The thin rounded panel at the machine's tail needs support from inside at two places. Design that support; we use 120 a year.

Datum is the midpoint between its two M8 bolts on the panel's inner face. The bolts stand 288 mm apart vertically, and their nuts are tightened from inside. Ahead of the panel is a 4 mm steel wall, 270 mm away along the panel's normal. From 95 mm above the datum upward, this wall is open for the cooler's air. In plan the panel is turned 11.6 degrees against that wall and comes closer to it toward the machine's side.

When somebody leans on the tail, each support takes 0.5 kN. Air and heat from the cooler pass through this space, so block as little of it as you can.

An upright fin stands edge-on to the air and is stiff in the direction of the push. It is 4 mm S235, laser-cut and bent once, with a 42 mm flange for the bolts. The other end is welded to the wall.

The fin stands square to the panel, on the side where panel and wall come closer, and is therefore 265 mm long. The flange is 324 mm high to hold both bolts. Toward the wall the fin tapers to 140 mm, so that its weld ends 25 mm below the wall's opening.

Each bolt hole, 9 mm, lies 22 mm from the fin's face, so a socket fits over the nut. Half the push on each bolt bends the flange with 250 N × 22 mm = 5.5 N m. Over about 40 mm of its height that is some 50 MPa, well below yield.

The part in CadQuery (millimetres):

```python
"""Tail stay. A fin from the cooler wall to the tail panel, whose inside is x = 0."""

import math
import cadquery as cq

NEAR, FAR = -1, 1
SIDES = (NEAR, FAR)
CLEAR = {3: 3.4, 4: 4.5, 6: 6.6, 8: 9, 10: 11, 12: 13.5, 14: 15.5, 16: 17.5}  # clearance holes, ISO 273 medium
BASE_X = (1402, 2960)
FRAME_Y = 324
COOLER_WALL_T = 4
TAIL_T = 2
TAIL_CORNER = 3188
TAIL_APEX = 3255
TAIL_STAY_Y, TAIL_STAY_ZS, STAY_T = 120, (616, 904), 4

TAIL_SLANT = math.atan2(TAIL_APEX - TAIL_CORNER, FRAME_Y + TAIL_T)
STAY_FLANGE, STAY_BOLT = 42, 26
STAY_AT = cq.Vector(TAIL_APEX - TAIL_STAY_Y * math.tan(TAIL_SLANT), TAIL_STAY_Y, sum(TAIL_STAY_ZS) / 2)  # between the far pair of bolts, on the tail's outside
STAY_L = (STAY_AT.x - BASE_X[1] - COOLER_WALL_T) / math.cos(TAIL_SLANT) - TAIL_T - STAY_BOLT * math.tan(TAIL_SLANT)

half = (TAIL_STAY_ZS[1] - TAIL_STAY_ZS[0]) / 2

# bent sheet, with an inner radius of STAY_T
sheet = (
    cq.Workplane("XY")
    .moveTo(-STAY_L, STAY_BOLT)
    .lineTo(-2 * STAY_T, STAY_BOLT)
    .tangentArcPoint((0, STAY_BOLT - 2 * STAY_T), relative=False)
    .lineTo(0, STAY_BOLT - STAY_FLANGE)
    .lineTo(-STAY_T, STAY_BOLT - STAY_FLANGE)
    .lineTo(-STAY_T, STAY_BOLT - 2 * STAY_T)
    .tangentArcPoint((-2 * STAY_T, STAY_BOLT - STAY_T), relative=False)
    .lineTo(-STAY_L, STAY_BOLT - STAY_T)
    .close()
    .extrude(half + 18, both=True)
)

# the fin narrows towards the cooler wall
fin = (
    cq.Workplane("XZ")
    .polyline([(-STAY_L, -70), (-40, -half - 18), (0, -half - 18), (0, half + 18), (-40, half + 18), (-STAY_L, 70)])
    .close()
    .extrude(STAY_FLANGE, both=True)
)

# bolt holes in the flange
holes = (
    cq.Workplane("YZ")
    .pushPoints([(0, s * half) for s in SIDES])
    .circle(CLEAR[8] / 2)
    .extrude(-STAY_T)
)

result = sheet.intersect(fin).cut(holes)
```
